Design the right half, as seen from ahead, of a drone's rotor-drive cover. The rear drive takes the same half, turned round with its nose aft. Datums are the mast's and the spine's axes. Inside, a gear case reaches 78 mm to the side up to 51 mm high, and servos 59 mm up to 97 mm; an aerial 257 mm ahead must not be screened. The half is held at a post end 75 mm out, 189 mm ahead and 30 mm below; at an arm end 38 mm out, 226 mm behind and 71 mm above; and at a tie under the chin, 9 mm out and 142 mm ahead. Within 87 mm radius, turning blade roots dip to 186 mm; below them, links turn within 44 mm radius. Through the side come a battery bay, its top 17 mm high, from 57 mm ahead backward, and a leg, 37 to 101 mm ahead and over 60 mm below. The nose controller needs cooling air. Rain, sun, 90 km/h; 120 halves a year.

The skin has to let radio through, which rules out sheet metal, and an injection mould for a piece 700 mm long doesn't pay at 120 a year. I vacuum-form ABS, 1.0 mm thick, over a tool and trim it on the router.

Split on the centre plane, the half is 87 mm deep and leans 2° near the seam, to pull off the tool. The scoop's front face and the vent's lower wall open by 2° too: the scoop's face goes back 0.9 mm over its 25 mm width, and the vent's wall goes down 0.4 mm over its 10 mm depth. A scoop's face square to the seam would have no draft, and with its walls meeting 2.2 mm lower the vent would be 0.3° undercut; both would bind. The tool's flat ends have the same 2°: the collar's lid sinks 1.7 mm over its 48 mm depth, and the tail's end comes forward 1.5 mm over its 42 mm. These two are trimmed off the sheet later; the nose's small flat stays, and goes back 0.2 mm over its 5 mm. The section is a full oval that closes to a small nose, and a collar rises to 183 mm round the mast, under the blade roots.

Conical dimples bring the skin in to the post and the arm. Their 6 mm holes take shoulder screws, which tighten on the metal and only locate the plastic. The chin screw ties the halves together.

A raised scoop with a mouth near the nose takes air in, and a recessed vent behind the mast lets it out. On the rear module the mouth faces aft, so cooling there is to be tested. One router cut clears the battery bay and the leg. The skin is painted against the sun.

The model, in CadQuery:

```python
"""Canopy right, as seen from ahead. From where the mast's axis meets the spine's, x runs out, y back and z up."""

import math
import cadquery as cq

SPINE_Z = 469
RING_Y = 226
CANOPY_WALL, CANOPY_SEAM, CANOPY_MID, CANOPY_FULL, CANOPY_BASE = 1, 0.3, -24, (2.55, 2.25), 4
CANOPY_ROWS = [(-357, 4, -28, -20), (-350, 12, -40, -13), (-338, 22, -56, -3), (-318, 35, -75, 13), (-293, 49, -90, 34), (-260, 64, -104, 60), (-215, 77, -115, 93),
               (-165, 84, -120, 122), (-110, 87, -121, 143), (-55, 86, -120, 156), (0, 84, -117, 162), (55, 81, -113, 160), (110, 77, -109, 148), (170, 70, -102, 126),
               (230, 61, -94, 100), (290, 52, -84, 71), (350, 42, -72, 40)]
SCOOP_ROWS = [(-323, 29, 28), (-288, 61, 39), (-250, 90, 45), (-205, 114, 47), (-160, 132, 47), (-115, 144, 47), (-70, 150, 47)]  # y, top and half width at its foot
SCOOP_HALF, SCOOP_DEPTH, SCOOP_MOUTH = 22, 45, (-330, 19)
COLLAR_ROWS, COLLAR_TOP = [(105, 62, 103), (195, 48, 85)], 183  # z, half width, half length
VENT, VENT_R, VENT_SLOT = [(52, 88, 114), (64, 88, 72), (52, 162, 94)], 3, (93, 80, 106)  # centres of the floor's corners; y and ends of its slot
VENT_APEX = (10, 99, 77.2)  # where its walls would meet, high enough to open the lower one by 2 degrees
DRAFT = 0.035  # 2 degrees
FLAT_ENDS = [(0, -356.5, 0), (0, 349, 0), (0, 0, 194)]  # the nose, the tail and the collar's lid; the last two are trimmed off the sheet
CANOPY_SEATS = [(76, -189, -30), (39, RING_Y, 71)]
CANOPY_SHOULDER = 5.5
CHIN = (9, -142)
CANOPY_CUT, ROUTER_R = [(-123, -135), (-112, -49), (-58, 20), (275, 20), (345, 47), (380, 47), (380, -135)], 12
CLEAR = {3: 3.4, 4: 4.5, 5: 5.5}
UP = (0, 0, 1)
RIGHT = (1, 0, 0)
LEFT = (-1, 0, 0)


def polar(r, angle, origin=(0, 0)):
    return origin[0] + r * math.cos(math.radians(angle)), origin[1] + r * math.sin(math.radians(angle))


def drill(at, along, d, depth):
    """The tool for a through hole from at."""
    at, along = cq.Vector(at), cq.Vector(along)
    return cq.Solid.makeCylinder(d / 2, depth + 1.8, at - along, along)


def trim(body, at, out):
    """The body without what lies beyond a plane through at, on the side that out points to."""
    return body.cut(cq.Workplane(cq.Plane(at, normal=out)).rect(2000, 2000).extrude(1000))


def canopy_section(y, half, bottom, top):
    """Half of a full oval, from under the parting. It leans in by 2 degrees there, as draft."""
    points = []
    for angle in (-90, -80, -66, -50, -33, -16, 0, 14, 29, 45, 60, 72, 82, 90):
        power, high = (CANOPY_FULL[0], top - CANOPY_MID) if angle > 0 else (CANOPY_FULL[1], CANOPY_MID - bottom)
        across, up = polar(1, angle)
        size = (abs(across) ** power + abs(up) ** power) ** (-1 / power)
        points.append(cq.Vector(across * size * (half + CANOPY_BASE) - CANOPY_BASE, y, CANOPY_MID + up * size * (high - DRAFT * across * size * half)))
    return cq.Wire.assembleEdges([cq.Edge.makeSpline(points, parameters=list(range(len(points)))), cq.Edge.makeLine(points[-1], points[0])])


def slope_of(rows, k, column):
    before, after = rows[max(k - 1, 0)], rows[min(k + 1, len(rows) - 1)]
    return (after[column] - before[column]) / (after[0] - before[0])


def canopy_body(wall):
    """The right half as it is formed: its outside, or with a wall the tool inside it."""
    rows = [(y, *(size + way * wall * math.hypot(1, slope_of(CANOPY_ROWS, k, i + 1)) for i, (size, way) in enumerate(zip(sizes, (-1, 1, -1)))))
            for k, (y, *sizes) in enumerate(CANOPY_ROWS)]
    y, half, bottom, top = CANOPY_ROWS[0]
    rows[0] = (y + wall, half - wall / 2, bottom + wall / 2, top - wall / 2)
    scoop = []
    for k, (y, top, foot) in enumerate(SCOOP_ROWS):
        slope, back = slope_of(SCOOP_ROWS, k, 1), wall * (k == 0)
        top, half = top + back * slope - wall * math.hypot(1, slope), SCOOP_HALF - wall * 0.6
        points = [(-CANOPY_BASE, top + 1), (half, top - 1), (foot - wall * 0.6, top - SCOOP_DEPTH), (-CANOPY_BASE, top - SCOOP_DEPTH - 2)]
        scoop.append(cq.Wire.makePolygon([cq.Vector(x, y + back + DRAFT * x * (k == 0), z) for x, z in points], close=True))  # the front face leans back, as draft
    collar = [cq.Wire.makeEllipse(half - wall, length - wall, cq.Vector(0, 0, z), cq.Vector(UP), cq.Vector(RIGHT)) for z, half, length in COLLAR_ROWS]

    floor = [cq.Vector(corner) for corner in VENT]
    mouth = [corner * 1.7 - cq.Vector(VENT_APEX) * 0.7 for corner in floor]
    core = cq.Solid.makeLoft([cq.Wire.makePolygon(points, close=True) for points in (floor, mouth)])
    rounded = cq.Workplane(obj=core).shell(VENT_R + wall).val()
    vent = cq.Solid.makeSolid(max(rounded.Shells(), key=lambda shell: shell.Area()))

    body = (
        cq.Workplane(obj=cq.Solid.makeLoft([canopy_section(*row) for row in rows]))
        .union(cq.Solid.makeLoft(scoop))
        .union(cq.Solid.makeLoft(collar))
        .cut(vent)
    )
    for x, y, z in CANOPY_SEATS:
        body = body.cut(cq.Solid.makeCone(5.5 + 0.5 * wall, 19.5 + 0.5 * wall, 20, cq.Vector(x - wall, y, z), cq.Vector(RIGHT)))
    if not wall:
        skin = max(body.faces("%BSPLINE").vals(), key=lambda face: face.Area())
        body = body.newObject([edge for rim in skin.innerWires() for edge in rim.Edges()]).fillet(1.5 * CANOPY_WALL)
    body = trim(body, (-2 if wall else CANOPY_SEAM / 2, 0, 0), LEFT)
    for end in FLAT_ENDS:
        out = cq.Vector(end).normalized()
        body = trim(body, cq.Vector(end) - out * wall, out + cq.Vector(DRAFT, 0, 0))
    return body


def canopy_openings():
    """What the router cuts away, seen from the side: the room of legs and bays, the scoop's mouth and the vent's slot."""
    room = cq.Sketch().polygon([*CANOPY_CUT, CANOPY_CUT[0]]).vertices().fillet(ROUTER_R)
    y, low, high = VENT_SLOT
    return [
        cq.Workplane("YZ").placeSketch(room).extrude(100, both=True),
        cq.Workplane("YZ").center(*SCOOP_MOUTH).slot2D(14 + 10.2, 10.2).extrude(100, both=True),
        cq.Workplane("YZ").center(y, (low + high) / 2).slot2D(high - low + 10.2, 10.2, 90).extrude(100, both=True),
    ]


def chin_seat(body):
    """The skin under a half's chin screw: a point and the normal there."""
    line = cq.Edge.makeLine(cq.Vector(*CHIN, -SPINE_Z), cq.Vector(*CHIN, 0))
    spot = min(line.intersect(body.val()).Vertices(), key=lambda vertex: vertex.Z)
    skin = min(body.val().Faces(), key=lambda face: face.distance(spot))
    return spot.Center(), skin.normalAt(spot.Center())


outside = canopy_body(0)
canopy = trim(outside.cut(canopy_body(CANOPY_WALL)), (0, 0, COLLAR_TOP), UP)
for opening in canopy_openings():
    canopy = canopy.cut(opening)
for seat in CANOPY_SEATS:
    canopy = canopy.cut(drill(seat, LEFT, CANOPY_SHOULDER + 0.5, CANOPY_WALL))
chin, normal = chin_seat(outside)
canopy = canopy.cut(drill(chin, normal * -1, CLEAR[3], CANOPY_WALL))

result = canopy
```
